Two of these sit in the base hinge of a folding monitor stand, one at each side, and hold the arm wherever it is left. Each must resist 1.7 N m of gravity and still slip by hand below about 2.5 N m, in both directions, some ten times a day for five years. It is fixed without play in an aluminium arm, in a 7.5 mm bore, 27 mm deep from the arm's side face; the neighbouring cheek is 0.5 mm outside that face. A hardened, ground and greased pin of 4.6 mm, fixed in the cheek, enters along the axis and has its full diameter to a depth of 24 mm. That makes 40,000 a year, for indoor use.

A pin that spreads a slit spring gives friction without a nut. The sleeve is 42CrMo4, cold formed, slit, hardened and ground.

Two knurled collars, 3 mm long, press into the 7.5 mm bore. The far one is 0.05 mm over and goes in first, leaving metal for the near one at 0.08 mm over. A 0.4 mm lip stops the sleeve and fits the 0.5 mm gap.

Between them a 12 mm length is slit to a C with a 4.5 mm bore, so the pin spreads it by 0.1 mm. I estimate 440 N per millimetre plus 1,700 N from the ends, 6,980 N in all. With friction 0.13 at 2.3 mm radius that is 2.1 N m, to be tested.

Cross cuts 4 mm wide free the C from the collars, leaving at each end a spine of about 11 mm². The collars' 4.8 mm bore keeps them clear of the pin. Wear of 5 µm on each face would cost a fifth of the torque.

The model, in OpenSCAD:

```openscad
// Base sleeve.

$fn = 96;

KNURL_OVER = 0.08;
SEAT_D = 7.5;
POINT = 0.3;

// the pin runs in the spring alone, clear of both collars
LIP_D = 8.6;
LIP_T = 0.4;
COLLAR_L = 3;
COLLAR_BORE = 4.8;

FAR_OVER = 0.05;  // the far collar goes in first, and leaves the near one metal to bite

// the cross cuts have a round floor, at SPINE_X
SLEEVE_D = 7.2;
SLEEVE_BORE = 4.5;
SLIT_W = 2;
CUT_W = 4;
SPINE_X = -0.5;

SPRING_L = 12;  // each mm presses with 440 N, the spines add 1700; at friction 0.13 the hinge holds 4.2 N m

top = -COLLAR_L - CUT_W;
bottom = top - SPRING_L;
far = bottom - CUT_W;
end = far - COLLAR_L;
cuts = [top + CUT_W / 2, bottom - CUT_W / 2];  // the middles of the cross cuts

// The outside and bore as [diameter, z], from the lip down. Both walls taper along the spines, with no step.
outside = [
    [SEAT_D + KNURL_OVER, 0],
    [SEAT_D + KNURL_OVER, POINT - COLLAR_L],
    [SEAT_D, -COLLAR_L],
    [SLEEVE_D, top],
    [SLEEVE_D, bottom],
    [SEAT_D, far],
    [SEAT_D + FAR_OVER, far - POINT],
    [SEAT_D + FAR_OVER, end + POINT],
    [SLEEVE_D, end]
];
bore = [
    [COLLAR_BORE, LIP_T],
    [COLLAR_BORE, -COLLAR_L],
    [SLEEVE_BORE, top],
    [SLEEVE_BORE, bottom],
    [COLLAR_BORE, far],
    [COLLAR_BORE, end]
];

module sleeve() {
    wall = concat(
        bore,
        [for (i = [len(outside) - 1 : -1 : 0]) outside[i]],
        [[LIP_D, 0], [LIP_D, LIP_T]]
    );
    rotate_extrude()
        polygon([for (p = wall) [p[0] / 2, p[1]]]);
}

module cross_cuts() {
    for (z = cuts)
        translate([SPINE_X + CUT_W / 2, 0, z])
            rotate([90, 0, 0])
                linear_extrude(2 * SLEEVE_D, center = true)
                    hull() {
                        circle(d = CUT_W);
                        translate([SLEEVE_D, 0]) circle(d = CUT_W);
                    }
}

module slit() {
    translate([SLEEVE_D / 4, -SLIT_W / 2, cuts[1]])
        cube([SLEEVE_D / 2, SLIT_W, cuts[0] - cuts[1]]);
}

difference() {
    sleeve();
    cross_cuts();
    slit();
}
```
